The fixed half of a camera drone's vibration mount. A sprung plate rests above it on four rubber balls and carries the gimbal. Datum: the gimbal's pan axis; x sideways, y toward the craft; mm.

- Balls at (±34, ±32) button into 8 holes in sheet 1.5 thick. Each presses with up to 4 N in a heavy landing.
- The plate hangs on M3 posts at (±14, ±31).
- Posts for the controller board take M3 screws at x = ±27, y = 24.5 and 41.5.
- The pan motor, 29 across, hangs through the middle with its lead, and so do two posts, 6 across, at (±13, 14.5). All move with the sprung plate and need at least 3 all round.
- The gimbal is slid on until this plate meets the craft's frame, which presents flat faces at y = 48, outward from x = ±38.
- 50 a year.

The balls fix the thickness at 1.5 mm, and the rest is outline, so the plate is drilled and routed from phenolic laminate.

The central opening is 43 mm across, which leaves 7 mm round the motor for movement and its lead. It widens round the two moving posts to leave 3.5 mm.

The strip between the front hanging posts is bent the most, and the opening leaves it 17.5 mm wide. A ball 20 mm outside each post loads it with 4 × 20 = 80 N mm, or 12 MPa.

Round lobes of 11 mm radius surround the ball holes. The rear edge is straight at y = 48 and 90 mm wide, so it reaches past x = 38 on both sides. It meets both faces of the frame and squares the gimbal as it slides home.

The part in FreeCAD (millimetres):

```python
"""Lower damper plate."""

import math

import FreeCAD as App
import Part
from FreeCAD import Vector

M3_PLATE = 3.2  # in plates
BODY_END = 128
GIMBAL_Y, BALL_X, BALL_Y = -176, 34, 32
DAMPER_T = 1.5
DAMPER_HOLE = 8
LOBE_R = 11
HANGER_Y = 31
HANGER_POST_X = 14
CONTROLLER_Y = 33
CONTROLLER_HOLES = (54, 17)
CAN_D = 29
STOP_AT = (13, 14.5)
STOP_D = 6
SIDES = (1, -1)

FILLET_R = 6
CORNER_R = 2


def corners(x, y):
    return [(sx * x, sy * y) for sy in (-1, 1) for sx in SIDES]


def arc(x, y, radius, start, end):
    """Counterclockwise arc about (x, y), angles in degrees."""
    return Part.makeCircle(radius, Vector(x, y, 0), Vector(0, 0, 1), start, end)


def mirrored(edges):
    return [e.mirror(Vector(0, 0, 0), Vector(1, 0, 0)) for e in edges]


def prism(edges):
    wire = Part.Wire(Part.sortEdges(edges)[0])
    return Part.Face(wire).extrude(Vector(0, 0, DAMPER_T))


CONTROLLER_POSTS = [(x, CONTROLLER_Y + y) for x, y in corners(CONTROLLER_HOLES[0] / 2, CONTROLLER_HOLES[1] / 2)]

front = 3.5 - (2 * BALL_Y + 21) / 2
rear = -BODY_END - GIMBAL_Y  # the rear edge stops on the craft's frame as the gimbal slides home
side = BALL_X + LOBE_R

# fillets between the lobes and the straight edges
reach = LOBE_R + FILLET_R
side_y = BALL_Y - math.sqrt(reach**2 - FILLET_R**2)
side_angle = math.degrees(math.acos(FILLET_R / reach))
front_drop = FILLET_R - BALL_Y - front
front_x = BALL_X - math.sqrt(reach**2 - front_drop**2)
front_angle = math.degrees(math.asin(front_drop / reach))

right = [
    arc(front_x, front - FILLET_R, FILLET_R, front_angle, 90),
    arc(BALL_X, -BALL_Y, LOBE_R, front_angle - 180, side_angle),
    arc(BALL_X + FILLET_R, -side_y, FILLET_R, 180, 180 + side_angle),
    Part.makeLine(Vector(BALL_X, -side_y, 0), Vector(BALL_X, side_y, 0)),
    arc(BALL_X + FILLET_R, side_y, FILLET_R, 180 - side_angle, 180),
    arc(BALL_X, BALL_Y, LOBE_R, -side_angle, 0),
    Part.makeLine(Vector(side, BALL_Y, 0), Vector(side, rear - CORNER_R, 0)),
    arc(side - CORNER_R, rear - CORNER_R, CORNER_R, 0, 90),
]
ends = [
    Part.makeLine(Vector(-front_x, front, 0), Vector(front_x, front, 0)),
    Part.makeLine(Vector(side - CORNER_R, rear, 0), Vector(CORNER_R - side, rear, 0)),
]
plate = prism(right + mirrored(right) + ends)

# the yaw motor, its lead and the stop posts hang through
can_r = CAN_D / 2 + 7
stop_r = STOP_D / 2 + 3.5
stop_dist = math.hypot(*STOP_AT)
stop_angle = math.degrees(math.atan2(STOP_AT[1], STOP_AT[0]))
can_half = math.degrees(math.acos((stop_dist**2 + can_r**2 - stop_r**2) / (2 * stop_dist * can_r)))
stop_half = 180 - math.degrees(math.acos((stop_dist**2 + stop_r**2 - can_r**2) / (2 * stop_dist * stop_r)))

stop = [arc(STOP_AT[0], STOP_AT[1], stop_r, stop_angle - stop_half, stop_angle + stop_half)]
can = [
    arc(0, 0, can_r, stop_angle + can_half, 180 - stop_angle - can_half),
    arc(0, 0, can_r, 180 - stop_angle + can_half, 360 + stop_angle - can_half),
]
plate = plate.cut(prism(can + stop + mirrored(stop)))

holes = [(x, y, DAMPER_HOLE / 2) for x, y in corners(BALL_X, BALL_Y)]
holes += [(x, y, M3_PLATE / 2) for x, y in corners(HANGER_POST_X, HANGER_Y) + CONTROLLER_POSTS]
for x, y, radius in holes:
    plate = plate.cut(Part.makeCylinder(radius, DAMPER_T + 2, Vector(x, y, -1)))

result = plate
Part.show(result)
```
